This shaft joins a robot arm's inner link to its elbow drive. Heights count from the link's top face. The link has a 24 mm bore and six M5 clearance holes on a 40 mm circle. Two matched 20 x 42 x 12 mm angular-contact bearings start at 17 and 49 mm; an M20 x 1 locknut, 6 mm wide, tightens on them from 61 mm. From above comes a reducer's 10 mm output shaft with a 3 mm key that stands 6.2 mm from the axis; its end is at 70 mm. A clamping collar, 16 mm bore, 13 mm wide, with a flat 1 mm deep in its bore, must remove all play there. The collar must end below 86 mm. Seen from above, the key lies 27° clockwise of a link hole. Peak torque is 8 N m, tilt 8.2 N m. 50 yearly.

Everything here must share one axis, so the shaft is turned, from a C45 slug. A 52 mm flange, 8 mm thick, takes the six M5 threads, with a 4 mm pilot beneath. A 26 mm shoulder sets the lower bearing at 17 mm.

The bearing seat is 5 µm under 20 mm, so the shaft slides through the inner rings and the locknut clamps them. At the seat, bored 14 mm, the section modulus is about 600 mm³, and 8.2 N m gives 14 MPa.

The top 17 mm does the clamping. Its bore narrows to 10 mm with a keyway, and two crossed slits, 1.5 mm wide, let the wall close on the output shaft. They stop 1 mm short of the thread end, so the nut's thread stays whole. An 18 mm land carries the collar at 72 mm, which puts its top at 85, and a flat opposite the keyway sets its angle.

CAD program (FreeCAD, mm):

```python
"""Elbow shaft."""

import math
import FreeCAD as App
import Part
from FreeCAD import Vector

ELBOW_POSE = 63
FIT = 0.04  # play of a pilot, taken off the shaft
RING_PLAY = 0.005  # of a bearing's ring that slides on its seat (h5, H6)
CLAMP_PLAY = 0.02  # that a clamping collar takes up
LEAD_IN = 0.3


def polar(radius, angle):
    return radius * math.cos(math.radians(angle)), radius * math.sin(math.radians(angle))


def circle_of(radius, count, start=0):
    return [polar(radius, start + k * 360 / count) for k in range(count)]


PEDESTAL_TOP = 231
CAP_T = 8
LINK_PILOT_H = 4
KM4 = (20, 1, 32, 6)
ELBOW_GEAR = (40, 50, 26, 10, 26, 3, 6.2, 4, 34)
ELBOW_KEYED = 19
KEY_TOP_PLAY = 0.3
ELBOW_COLLAR = (16, 34, 13, 5, 12.5, 14)
ELBOW_END = 17
SLIT_W = 1.5
SLIT_SHORT = 1
ELBOW_LAND = (18, 3)
COLLAR_FLAT = 1
LINK_Z = PEDESTAL_TOP + CAP_T + 1
LINK_T = 10
LINK_TOP = LINK_Z + LINK_T
B7004, ELBOW_SPAN, ELBOW_BEARING_SUNK = (20, 42, 12), 32, 5
ELBOW_HUB_D, ELBOW_HUB_T, ELBOW_PILOT_D, ELBOW_HUB_SCREW_R = 52, 8, 24, 20
ELBOW_SHAFT_TAPS = circle_of(ELBOW_HUB_SCREW_R, 6, 30 - ELBOW_POSE)
PLATE_Z, PLATE_T = 262, 10
PLATE_TOP = PLATE_Z + PLATE_T
ELBOW_LOWER_Z = PLATE_TOP - ELBOW_BEARING_SUNK
ELBOW_UPPER_Z = ELBOW_LOWER_Z + ELBOW_SPAN
ELBOW_NUT_Z = ELBOW_UPPER_Z + B7004[2]
ELBOW_SHAFT_TOP = ELBOW_NUT_Z + 8 + ELBOW_END


def section(points):
    """Half of a turned piece: corners (diameter, z); a third value chamfers that corner."""
    corners = [Vector(p[0] / 2, 0, p[1]) for p in points]
    outline = []
    for i, p in enumerate(points):
        corner = corners[i]
        if len(p) > 2:
            for neighbour in (corners[i - 1], corners[(i + 1) % len(corners)]):
                outline.append(corner + (neighbour - corner).normalize() * p[2])
        else:
            outline.append(corner)
    return Part.Face(Part.makePolygon(outline + [outline[0]]))


def holes(spots, z, d, depth):
    return [Part.makeCylinder(d / 2, depth, Vector(x, y, z)) for x, y in spots]


def block(x, y, z):
    """A box between (from, to) on each axis."""
    return Part.makeBox(x[1] - x[0], y[1] - y[0], z[1] - z[0], Vector(x[0], y[0], z[0]))


def keyway(reducer, z):
    return block((0, reducer[6] + KEY_TOP_PLAY), (-reducer[5] / 2, reducer[5] / 2), z)


def slits(d, z):
    """Two that cross in a shaft's end; one runs out through the keyway."""
    return [block((-d, d), (-SLIT_W / 2, SLIT_W / 2), z),
            block((-SLIT_W / 2, SLIT_W / 2), (-d, d), z)]


def collar_flat(d, z):
    """Clocks a collar; it lies opposite the keyway."""
    return block((-d, COLLAR_FLAT - d / 2), (-d, d), z)


d, bore, relief, shoulder, end = B7004[0] - RING_PLAY, ELBOW_GEAR[3], KM4[0] - 1.6, B7004[0] + 6, ELBOW_COLLAR[0] - CLAMP_PLAY
seat, thread, top = ELBOW_LOWER_Z - LINK_TOP, ELBOW_NUT_Z - LINK_TOP + 0.5, ELBOW_SHAFT_TOP - LINK_TOP
land = top - ELBOW_END + ELBOW_LAND[1]
profile = section([(bore + 4, -LINK_PILOT_H), (ELBOW_PILOT_D - FIT, -LINK_PILOT_H, 0.5), (ELBOW_PILOT_D - FIT, 0), (ELBOW_HUB_D, 0, LEAD_IN), (ELBOW_HUB_D, ELBOW_HUB_T, LEAD_IN),
                   (shoulder, ELBOW_HUB_T), (shoulder, seat), (d, seat), (d, thread - 3), (relief, thread - 3), (relief, thread), (d, thread), (d, top - ELBOW_END - 1),
                   (ELBOW_LAND[0], top - ELBOW_END), (ELBOW_LAND[0], land), (end, land), (end, top, 0.5), (bore, top, 0.5), (bore, top - ELBOW_KEYED), (bore + 4, top - ELBOW_KEYED)])
piece = profile.revolve(Vector(0, 0, 0), Vector(0, 0, 1), 360)
piece = piece.cut(keyway(ELBOW_GEAR, (top - ELBOW_KEYED, top)))
for slit in slits(end, (top - ELBOW_END + SLIT_SHORT, top)):
    piece = piece.cut(slit)
piece = piece.cut(collar_flat(end, (land, top)))
for hole in holes(ELBOW_SHAFT_TAPS, 0, 5, ELBOW_HUB_T):
    piece = piece.cut(hole)

result = piece.removeSplitter()
Part.show(result)
```
